- One of two uprights that join an ankle hinge to a calf cuff, one on each side of the leg.
- Heights are from the ankle axis.
- Below: a flat hinge leaf with two M4 screws on the centre line, at 34 and 46 mm.
- Above: two M5 screws on the same line, 46 mm apart, normally at 114 and 160 mm. They clamp under 10 mm washers.
- The cuff must be adjustable from 10 mm above to 15 mm below that position.
- The cuff's flat seat is 26 mm wide and ends at 200 mm; it moves with the cuff.
- A round hinge cap of 20 mm radius turns about the axis in the same plane.
- Load: 450 N of compression at worst, tending to bow the upright away from the leg.
- Sweat; 40 a year.

This is a strut, so stiffness against bowing matters more than direct stress. At the slot the section is 18.5 × 3.2 = 59 mm², and 450 N gives under 8 MPa before bending.

I use the seat's width almost fully, 24 of 26 mm, and 3.2 mm of 7075-T6. A 2.5 mm bar would keep only 48 % of the bending stiffness, which goes with the cube of thickness.

The bar is flat, so laser cutting makes the whole form. Tumbling takes off the edges. The metal is left plain, so sweat should be wiped off.

One slot, 5.5 mm wide with end centres at 97 and 171 mm, serves both M5 screws. The cuff can rise 11 mm and drop 17 mm. The 10 mm washers still bear on 2.25 mm of metal at each side of the slot.

The foot starts at 22 mm, 2 mm clear of the turning cap. Two 4.5 mm holes take the leaf's screws. The top ends at 182 mm, which stays on the seat even with the cuff at its lowest.

The model, in CadQuery:

```python
"""Side bar."""

import cadquery as cq

CLEAR = {3: 3.4, 4: 4.5, 5: 5.5, 6: 6.2}
UPPER_HOLES = (34, 46)
BAR_W, BAR_T, BAR_FOOT, BAR_TOP, BAR_CORNER = 24, 3.2, 22, 182, 2  # each bar is a strut, and takes its thickness of 1/8 in against bowing outward
BAR_SLOT = (97, 171)

bar = (
    cq.Workplane("XY", origin=(0, (BAR_FOOT + BAR_TOP) / 2, 0))
    .box(BAR_W, BAR_TOP - BAR_FOOT, BAR_T, centered=(True, True, False))
    .edges("|Z")
    .fillet(BAR_CORNER)
    .faces(">Z")
    .workplane(origin=(0, 0, BAR_T))
    .pushPoints([(0, sum(BAR_SLOT) / 2)])
    .slot2D(BAR_SLOT[1] - BAR_SLOT[0] + CLEAR[5], CLEAR[5], 90)
    .cutThruAll()
    .pushPoints([(0, y) for y in UPPER_HOLES])
    .hole(CLEAR[4])
)

result = bar
```
